Design the nut that turns a steel M3 x 0.5 screw's rotation into finger motion in a prosthetic hand. All sizes in mm from the screw's axis.

It slides in a steel channel 7.4 wide whose floor is 3.5 behind the axis. In front runs the slider that it moves: a bar 4.8 wide, its rear face at 4.9, with a barb as wide that reaches back to 3.5. The slider's foot lies under the nut and is pushed by it. A pin of 2 diameter, 5 long, crosses the slider 7 in front of the axis; the nut must pass behind it when a blow folds the finger. With the finger straight, 6.06 remain between foot and channel end.

A hairpin clip of 0.8 wire must sit on the nut, 3 above the foot: bend of inside radius 2.4 round the axis, legs closing by 4° each toward the slider and ending at 4.6. It pushes the slider back with about 20 N.

The screw pulls with 102 N moving and 866 N at rest. Greased; 6,000 a year.

Brass runs well on a greased steel screw and mills quickly, so I cut the nut from square C360 bar and tap it in a jig.

It is 6 mm long, all that the straight finger leaves. That gives twelve turns of thread with about 28 mm² of flank: 866 / 28 = 31 MPa at rest, and under 4 MPa moving. At 7.2 mm wide it has 0.1 mm a side in the channel, which stops it from turning with the screw. Two cheeks reach forward beside the slider's bar, with a 5 mm gap between them that also clears the barb.

The clip lies in a 0.9 mm groove round the middle. The groove's floor follows the bend and narrows toward the slider, so the clip snaps over it and stays. It leaves 0.9 mm of brass over the thread. As the groove is at mid-length, the nut fits either way up.

CAD program (FreeCAD, mm):

```python
"""Drive nut. The screw's axis stands at x = 0, y = -1.5; the slider lies toward -y, and its foot under z = 0."""

import math
import FreeCAD as App
import Part
from FreeCAD import Vector

PLAY = 0.1  # at each side, in the channel and beside the slider's bar
PIN_D = 2
SLIDER_Y = -8.5
SCREW_Y = -1.5
EYE_R = 2.1
CHANNEL_W = 7.4
FRAME_FLOOR = 2
NUT_L = 6
BAR_W = 4.8
CLIP_D = 0.8
CLIP_TOE_IN = 4
CLIP_SEAT_R, CLIP_GROOVE = 2.4, 0.9  # its groove round the nut's middle runs out through the cheeks
BARB_H = 1.4
THREAD = 3


def radial(angle):
    return Vector(math.cos(math.radians(angle)), math.sin(math.radians(angle)), 0)


CLIP_TIP_Y = SLIDER_Y + EYE_R + 3 * PLAY
NUT_FLOOR = CLIP_TIP_Y + BARB_H
CLIP_R = CLIP_SEAT_R + CLIP_D / 2
CLIP_ROOT, CLIP_WAY = radial(-CLIP_TOE_IN) * CLIP_R, radial(90 - CLIP_TOE_IN)  # where the first leg meets the bend, from the screw's axis, and its way there
CLIP_LEG = (SCREW_Y + CLIP_ROOT.y - CLIP_TIP_Y) / CLIP_WAY.y


def nut_plan():
    half, groove, back, cheek = CHANNEL_W / 2 - PLAY, BAR_W / 2 + PLAY, FRAME_FLOOR - 3 * PLAY, SLIDER_Y + PIN_D / 2 + 0.2
    points = [(-half, cheek), (-groove, cheek), (-groove, NUT_FLOOR), (groove, NUT_FLOOR), (groove, cheek), (half, cheek), (half, back), (-half, back)]
    return Part.Face(Part.makePolygon([Vector(x, y, 0) for x, y in points + points[:1]]))


def clip_seat():
    """What the clip's groove leaves of the nut. It narrows toward the slider, so the clip snaps on and stays."""
    root = radial(-CLIP_TOE_IN) * CLIP_SEAT_R
    tip = root - CLIP_WAY * CLIP_LEG
    left_root, left_tip = Vector(-root.x, root.y, 0), Vector(-tip.x, tip.y, 0)
    wire = Part.Wire([
        Part.LineSegment(tip, root).toShape(),
        Part.Arc(root, Vector(0, CLIP_SEAT_R, 0), left_root).toShape(),
        Part.LineSegment(left_root, left_tip).toShape(),
        Part.LineSegment(left_tip, tip).toShape(),
    ])
    return Part.Face(wire).translated(Vector(0, SCREW_Y, 0))


nut = nut_plan().extrude(Vector(0, 0, NUT_L))
clip_groove = nut_plan().cut(clip_seat()).extrude(Vector(0, 0, CLIP_GROOVE))
nut = nut.cut(clip_groove.translated(Vector(0, 0, (NUT_L - CLIP_GROOVE) / 2)))
nut = nut.cut(Part.makeCylinder(THREAD / 2, NUT_L, Vector(0, SCREW_Y, 0)))

result = nut.removeSplitter()
Part.show(result)
```
